- Shell of a dispenser's removable delivery arm. 3,000 a year.
- Datum: the column's axis; heights from the arm's lower edge.
- Column: 55.5 mm across. Two rails in front carry lugs 30 to 33 mm out and 10.2 to 12 mm off centre, at heights 3.5 to 6.7 and 20.8 to 24 mm. Each rail also has a seat for the shell, with its top at 20.8 mm, and a 0.55 mm detent centred 15.7 mm up that keeps the shell down. The shell lifts 3.5 mm over the valve to come free. Liquid thrust is 17 N.
- Valve inside, up to 26.5 mm high: fins 3 mm thick and 21 mm wide, 37 mm out. Its 7 mm stem rises 54.5 mm out.
- Lever above: a 230° skirt of 5.1 mm radius, 8 mm deep, to be stopped after 90°. The lever sits 0.3 mm above the shell and is pulled off before the shell lifts.
- Tube: 3 mm, 27 mm up, bending down at 16 mm radius to a nozzle 135 mm out. Users watch it for bubbles.
- Nozzle: 10.2 mm flange, 3 x 9 mm key.
- Cap strap: 2 mm pins, 64.5 mm out.
- A cover is welded underneath.
- Acid splashes.

This is a dry shell with many small interfaces, so one PP moulding carries them all. Walls are 1.8 mm. The underside is open and the flanks have 1° of draft, so the core draws downward. The boss and the viewing slot open upward and draw with the cavity. Slides form the hooked rear and, beside the spout's slit, two 1.5 mm corners between its roof and the bend.

The body narrows from about 29 mm wide at the column to 10 mm near the nozzle, following what is inside.

Hooks 3.2 mm thick sit behind the rails' lugs with 1.6 mm of overlap. Even if one pair of lugs took all 17 N, its 10 mm² would see only 1.7 MPa. Lifted 3.5 mm, the hooks clear the lugs. Guides on the inner walls hold the valve's fins.

A 13 mm boss surrounds the stem. Its pocket spans 320°, the skirt's 230° plus 90° of turn, and the wedge that remains is the stop.

A slot about 4.4 mm wide runs over the front bend and shows the tube. The spout below it has a 10.4 mm bore and a roof with a keyed opening for the nozzle. Notches in the lower edge take the strap's pins, and ribs on the flanks give grip.

CAD program (CadQuery, mm):

```python
"""Arm housing."""

from math import cos, radians, sin, tan
import cadquery as cq

WALL = 2
PLAY = 0.3
SEAM = 0.3
TAPER = 0.55  # degrees of draft on deep walls
BODY_D = 55.5
ARM_Z, ARM_WALL, TIP_X, BEND_R, BEND_H, THROAT_R = 243, 1.8, -135, 16, 11, 12
BEND_X = TIP_X + BEND_R
ARM_ROWS = [(BEND_X, 5, 32), (-95, 6.8, 33), (-70, 10.2, 34), (-45, 13.3, 35.2), (-20, 14.8, 36.5)]  # x, half width, crown
ARM_BELLY = [(-100, BEND_H + THROAT_R), (-86, 19.5), (-78, 14.5), (-73, 8.5), (-68.5, 4), (-67, 0)]
SPOUT_D, SPOUT_BORE, SPOUT_H, SPOUT_SLIT, WINDOW_W, WINDOW_X = 13, 10.4, 9, 6.8, 4.4, -122
PLUG_X, BOSS_D, BOSS_H, GRIP_RIB_X, GRIP_RIB_H = -54.5, 13, 37.7, -31.5, 19
LEVER_TURN = 90
LUG_R = 5.1
LUG_H = 8
LUG_ARC = 230
STEM_PLAY = 0.45
BOSS_FOOT = BOSS_H - LUG_H - SEAM - WALL
ARM_LIFT = 3.5
RAIL_Y = 8.2
RAIL_TOP = 24
HOOK_X = -29.9
HOOK_T = 3.2
LOWER_HOOK_TOP = 14.5
FIN_X = -37
FIN_T = 3
GUIDE_T = 1.6
GUIDE_Y = 8
HOOK_SEAT = RAIL_TOP - ARM_LIFT + PLAY
STEM_D = 7
NOZZLE_KEY = (3, 9)
PIN_D = 2
HINGE_X = -64.5
HINGE_Z = ARM_Z + PIN_D / 2 + 0.1


def sector(radius, start, arc, origin, depth):
    """A drafted sector of a disc, which hangs below the plane."""
    plane = cq.Workplane("XY", origin=origin)
    disc = plane.circle(radius).extrude(-depth, taper=TAPER)
    rays = [radians(start + arc), radians(start + 360)]
    gap = (
        plane.polyline([(0, 0)] + [(2 * radius * cos(a), 2 * radius * sin(a)) for a in rays])
        .close()
        .extrude(-depth, taper=-TAPER)
    )
    return disc.cut(gap)


def arch(x, half, crown, inset=0, foot=-1):
    """A section of the arm: a round back on flanks with one degree of draft."""
    r, spring = half - inset, crown - half
    spread = r + (spring - foot) * tan(radians(1))
    return (
        cq.Workplane("YZ", origin=(x, 0, 0))
        .moveTo(-r, spring)
        .lineTo(-spread, foot)
        .lineTo(spread, foot)
        .lineTo(r, spring)
        .threePointArc((0, spring + r), (-r, spring))
        .close()
        .val()
    )


spout, flank = BEND_H - SPOUT_H, ARM_ROWS[-1][1]

room = cq.Workplane(obj=cq.Solid.makeLoft([arch(*row, ARM_WALL, -2) for row in ARM_ROWS]))
hook_y = RAIL_Y + WALL + 0.2 + flank / 2
for low, high in ((ARM_LIFT, LOWER_HOOK_TOP), (HOOK_SEAT, BOSS_H)):  # hooks behind the rails' lugs
    room = room.cut(
        cq.Workplane("XY", origin=(HOOK_X + HOOK_T / 2, 0, low))
        .pushPoints([(0, -hook_y), (0, hook_y)])
        .box(HOOK_T, flank, high - low, centered=(True, True, False))
    )
room = room.cut(
    cq.Workplane("XY", origin=(FIN_X, 0, BOSS_H))
    .rarray(FIN_T + GUIDE_T + 0.2, 2 * GUIDE_Y + flank, 2, 2)
    .rect(GUIDE_T + 0.4, flank)  # guides for the valve's fins
    .extrude(-BOSS_H - 3, taper=TAPER)
)

piece = cq.Workplane(obj=cq.Solid.makeLoft([arch(*row) for row in ARM_ROWS])).cut(room)
piece = piece.cut(  # the lower edge
    cq.Workplane("XZ")
    .moveTo(*ARM_BELLY[0])
    .spline(ARM_BELLY[1:], tangents=[(1, 0), (0.2, -1)], includeCurrent=True)
    .lineTo(0, 0)
    .lineTo(0, -5)
    .lineTo(TIP_X, -5)
    .lineTo(TIP_X, BEND_H + THROAT_R)
    .close()
    .extrude(BODY_D, both=True)
)
bend = cq.Solid.revolve(
    piece.faces("<X").val(), 90, cq.Vector(BEND_X, 0, BEND_H), cq.Vector(BEND_X, -1, BEND_H)
)
piece = piece.union(cq.Workplane(obj=bend))

window_top = WINDOW_W / 2 + 0.2
window_foot = window_top - 2 * BEND_R / tan(radians(89.4))
piece = piece.cut(  # viewing slot
    cq.Workplane("YZ", origin=(WINDOW_X, 0, BEND_H))
    .polyline([
        (-window_foot, 0),
        (window_foot, 0),
        (window_top, 2 * BEND_R),
        (-window_top, 2 * BEND_R),
    ])
    .close()
    .extrude(-2 * BEND_R)
)

piece = piece.union(  # spout; its slit passes over the tube
    cq.Workplane("XY", origin=(TIP_X, 0, spout))
    .circle(SPOUT_D / 2)
    .circle(SPOUT_BORE / 2)
    .extrude(SPOUT_H)
    .cut(
        cq.Workplane("XY", origin=(TIP_X, 0, spout))
        .box(SPOUT_D, SPOUT_SLIT, SPOUT_H, centered=(False, True, False))
    )
)
roof = cq.Workplane("XY", origin=(TIP_X, 0, BEND_H))
piece = piece.union(  # its roof joins it to the arm, and keys the nozzle
    roof.circle(SPOUT_D / 2)
    .extrude(-WALL)
    .cut(roof.center(SPOUT_D, 0).slot2D(2 * SPOUT_D + SPOUT_SLIT, SPOUT_SLIT).extrude(-WALL))
    .cut(
        cq.Workplane("XY", origin=(TIP_X, 0, BEND_H))
        .rect(NOZZLE_KEY[0] + PLAY, NOZZLE_KEY[1] + PLAY)
        .extrude(-WALL)
    )
)
piece = piece.cut(cq.Workplane("XY").circle(BODY_D / 2 + SEAM).extrude(1.5 * BOSS_H, both=True))
piece = piece.cut(  # notches for the strap's pins
    cq.Workplane("XZ", origin=(HINGE_X, 0, 0))
    .slot2D(2 * (HINGE_Z - ARM_Z) + PIN_D + 0.2, PIN_D + 0.2, 90)
    .extrude(BODY_D, both=True)
)

boss_h = BOSS_H - BOSS_FOOT
piece = piece.union(  # boss under the lever
    cq.Workplane("XZ", origin=(PLUG_X, 0, BOSS_FOOT))
    .polyline([
        (0, 0),
        (BOSS_D / 2 - 0.1, 0),
        (BOSS_D / 2, boss_h - 6),
        (BOSS_D / 2, boss_h),
        (0, boss_h),
    ])
    .close()
    .revolve(360, (0, 0, 0), (0, 1, 0))
)
piece = piece.cut(
    cq.Workplane("XZ", origin=(PLUG_X, 0, BOSS_FOOT))
    .polyline([
        (0, 0),
        (STEM_D / 2 + STEM_PLAY, 0),
        (STEM_D / 2 + STEM_PLAY + 0.1, boss_h),
        (0, boss_h),
    ])
    .close()
    .revolve(360, (0, 0, 0), (0, 1, 0))
)
piece = piece.cut(
    sector(LUG_R + STEM_PLAY, 90 - LUG_ARC / 2, LUG_ARC + LEVER_TURN, (PLUG_X, 0, BOSS_H), LUG_H + SEAM)
)  # stops the lever

for side in (1, -1):  # grip ribs
    piece = piece.union(
        cq.Workplane(cq.Plane((GRIP_RIB_X, side * (flank - 0.6), 0), (0, -side, 0), (-side, 0, 0)))
        .moveTo(0, 0)
        .lineTo(1.4, 0)
        .lineTo(1.4, GRIP_RIB_H - 1.3)
        .tangentArcPoint((1.4 - 1.3, GRIP_RIB_H), relative=False)
        .lineTo(0, GRIP_RIB_H)
        .close()
        .revolve(360, (0, 0, 0), (0, 1, 0))
    )

result = piece
```
